The operator lifts a whole fixture off its table and puts another on. This plate is the fixture's foot, so it has to find its place each time, one way round only. Two a machine, 600 a year.

Datum: the plate's centre.

- It rests on four pads, one at each corner; the free gaps between them are 100 mm in x and 209 mm in y.
- Stops round the corners leave a nest of 176.2 x 285.2 mm, 9 mm high, with inner radii of 5.5 mm. Clamps on the stops press down on its top, which must stand at 10 mm.
- One pad has a 5 mm dowel at (-63, -117.5), standing 4 mm proud.
- Two upright posts, 139 x 12 mm, stand on it at y ±136.5. Each takes two M4 screws from below, at x -80.5 and 43.5.
- An earth lead, M5, at the front edge.

Load: 100 N of work and 50 N from the screwdriver, through the posts.

Fit in the nest matters more than strength here. At 176 x 285 mm the plate has 0.1 mm of play on each side, so it drops in by hand and still returns to its place. Corner radii of 6 mm clear the stops' 5.5.

It is milled from 6061-T6 plate bought at the finished 10 mm, so both faces stay as rolled. The thickness puts the top 1 mm above the stops, where the clamps can press on it.

The dowel isn't there to locate. Its hole is 6.6 mm across and 6 mm deep, loose enough not to argue with the nest. Turned round, the plate meets the dowel with solid metal and won't go down.

With the screwdriver close to one post, that post passes up to 50 + 50 = 100 N into the strip between two pads: 100 x 100 / 4 = 2,500 N mm on 38 x 10 mm, or 4 MPa. The post screws' heads sink into counterbores below, because two of them lie over pads. An M4 head is 4 mm high, so counterbores of 4 mm would leave nothing to spare: a head that stands proud lifts the plate off its pad. They go 4.4 mm deep, which keeps the heads 0.4 mm clear of the pads and leaves 5.6 mm of plate above them. The earth thread goes 10 mm into the front edge at x 34.

The model, in build123d:

```python
"""Fixture base."""

from build123d import *

DOWN = (0, 0, -1)
RIGHT = (1, 0, 0)
BACK = (0, 1, 0)
FRONT = (0, -1, 0)


def both(size):
    return (-size, size)


def grid(xs, ys, zs):
    """Every point that the given coordinates make; each is a number or several."""
    xs, ys, zs = (v if hasattr(v, "__iter__") else (v,) for v in (xs, ys, zs))
    return [(x, y, z) for x in xs for y in ys for z in zs]


def shifted(points, x=0, y=0, z=0):
    return [(a + x, b + y, c + z) for a, b, c in points]


PITCH = {3: 0.5, 4: 0.7, 5: 0.8, 6: 1, 8: 1.25}
TAP_DRILL = {3: 2.5, 4: 3.3, 5: 4.2, 6: 5, 8: 6.8}
CLEAR = {3: 3.4, 4: 4.5, 5: 5.5, 6: 6.6, 8: 9}
COUNTERBORE = {3: 6.2, 4: 7.5, 5: 9.5}
SEAT_DOWEL_DEEP = 6
TABLE = (206, 315, 10)
PAD_T = 12
RIM = 15
PAD_KEY = (40, 40, PAD_T)  # a dowel in the front left pad lets the fixture down one way round only
FIXTURE = (TABLE[0] - 2 * RIM, TABLE[1] - 2 * RIM, 10)
RISER = (139, 97, 12)
RISER_X, RISER_Y, RISER_SCREW_X = (RISER[0] - FIXTURE[0]) / 2, (FIXTURE[1] - RISER[2]) / 2, 62
RISER_SCREWS = grid(both(RISER_SCREW_X), both(RISER_Y), 0)


def aim(point, normal, x_dir=None):
    return Plane(origin=point, x_dir=x_dir or (BACK if normal[0] else RIGHT), z_dir=normal).location


def boss(points, normal, d, high, mode=Mode.ADD):
    """Cylinders that rise from the points along the normal, or sink if high is negative."""
    with Locations(*[aim(p, normal) * Pos(0, 0, high / 2) for p in points]):
        Cylinder(d / 2, abs(high), mode=mode)


def drilled(points, normal, d, deep):
    boss(points, normal, d, -deep, Mode.SUBTRACT)


def tapped(points, normal, m, deep):
    """A blind thread, drilled three pitches deeper."""
    drilled(points, normal, m, deep)
    drilled(points, normal, TAP_DRILL[m], deep + 3 * PITCH[m])


def counterbored(points, normal, m, deep, spare=0):
    """The head lies below the face by the spare depth."""
    with Locations(*[aim(p, normal) for p in points]):
        for d, high in ((CLEAR[m], deep), (COUNTERBORE[m], m + spare)):
            Cylinder(d / 2, high, align=(Align.CENTER, Align.CENTER, Align.MAX), mode=Mode.SUBTRACT)


def outline(points):
    """A polygon; a point's third number is the radius of its corner."""
    with BuildSketch() as sketch:
        Polygon(*[p[:2] for p in points], align=None)
        for x, y, *radius in points:
            if radius and radius[0]:
                fillet(sketch.vertices().sort_by_distance((x, y, 0))[0], radius[0])
    return sketch.sketch


def oblong(x, y, radius=0):
    return outline([(x[0], y[0], radius), (x[1], y[0], radius), (x[1], y[1], radius), (x[0], y[1], radius)])


def prism(sketch, start, end, plane=Plane.XY, mode=Mode.ADD):
    extrude(plane.offset(start) * sketch, end - start, dir=plane.z_dir, mode=mode)


def plate(size, radius=0):
    prism(oblong(both(size[0] / 2), both(size[1] / 2), radius), 0, size[2])


with BuildPart() as part:
    plate(FIXTURE, 6)
    counterbored(shifted(RISER_SCREWS, RISER_X), DOWN, 4, FIXTURE[2], 0.4)  # two of the heads lie over pads
    tapped([(34, -FIXTURE[1] / 2, FIXTURE[2] / 2)], FRONT, 5, 10)  # for an earthing lead
    drilled([(PAD_KEY[0] - TABLE[0] / 2, PAD_KEY[1] - TABLE[1] / 2, 0)], DOWN, CLEAR[6], SEAT_DOWEL_DEEP)

result = part.part
```
